Feet tie a 10 kg stainless equipment box to a machine frame. This one serves two diagonally opposite corners, so 200 are needed a year. Take the frame bolt's centre at frame level as origin, with x pointing away from the box, y toward its nearest corner and z up.

Requirements:
- The bolt is M8 with a 16 mm washer, tightened from above.
- The box's floor has its underside at z 3. It is flat as far as x −13.5, then bends up into a wall whose outer face is at x −10.5.
- A screw head 9.4 mm wide hangs 2.5 mm below the floor at (−32, 2) and must touch neither foot nor frame.
- The foot is joined to the floor for good.
- Shipping shocks pull up with 80 N.
- Free room beyond the bolt: 27 mm.
- Indoor air, wiped with alcohol.

A strip of 1.5 mm 304 welds directly to a stainless floor and needs no coating. It is laser cut and given a shallow set on the brake: the outer part lies on the frame, the inner part 1.5 mm higher, under the floor. The bends are 7.5 mm apart, to leave room for the brake's die.

The inner flat laps the floor from x −24 to −16. It ends 3.3 mm short of the screw head, which leaves space for a weld fillet. The outer end reaches 9 mm past the bolt, so the washer sits wholly on metal. Its corners are rounded to 3 mm.

The strip is 38 mm wide, with a 9 mm hole. Beside the hole, 29 mm of width gives a section modulus of 10.9 mm³. With 80 N at the far end of the lap, 24 mm away, the stress is 176 MPa, against a yield of 205 MPa. Sheet of 1.2 mm would reach 276 MPa.

The part in CadQuery (millimetres):

```python
"""Foot. A tab with a shallow set, about its bolt hole. The hole lies off its middle, so there are two hands."""

import math

import cadquery as cq

LENGTH = 305
SHEET = 1.5
FLOOR_Z = 3  # the feet's set lifts the floor screws' heads off the tool's frame; their weld beads aren't drawn
SET_X = (147, 154.5)  # its two bends lie far enough apart for the brake's die
FOOT_L, FOOT_W, FOOT_OUT, FOOT_Y, FOOT_R = 33, 38, 19.5, 97, 3
BOLT_X, BOLT_Y, BOLT_HOLE = 163, 103, 9  # M8 clearance, ISO 273

side = 1

tip, rise = LENGTH / 2 + FOOT_OUT, FLOOR_Z - SHEET
# the sheet's faces meet this far to either side of its middle line's corners
miter = SHEET / 2 * math.tan(math.atan2(rise, SET_X[1] - SET_X[0]) / 2)

result = (
    cq.Workplane("XZ", origin=(-BOLT_X, side * (FOOT_Y - BOLT_Y), 0))
    .polyline(
        [
            (tip - FOOT_L, rise),
            (SET_X[0] - miter, rise),
            (SET_X[1] - miter, 0),
            (tip, 0),
            (tip, SHEET),
            (SET_X[1] + miter, SHEET),
            (SET_X[0] + miter, FLOOR_Z),
            (tip - FOOT_L, FLOOR_Z),
        ]
    )
    .close()
    .extrude(FOOT_W / 2, both=True)
    # outsides of the bends, then their insides
    .edges("|Y and (<Z or >Z) and (not (<X or >X))")
    .fillet(2 * SHEET)
    .edges("|Y and (not (<X or >X))")
    .filter(lambda e: abs(e.Center().z - SHEET) < 0.01)
    .fillet(SHEET)
    .edges("|Z and >X")
    .fillet(FOOT_R)
    .copyWorkplane(cq.Workplane("XY"))
    .circle(BOLT_HOLE / 2)
    .extrude(FLOOR_Z, combine="cut")
)
```
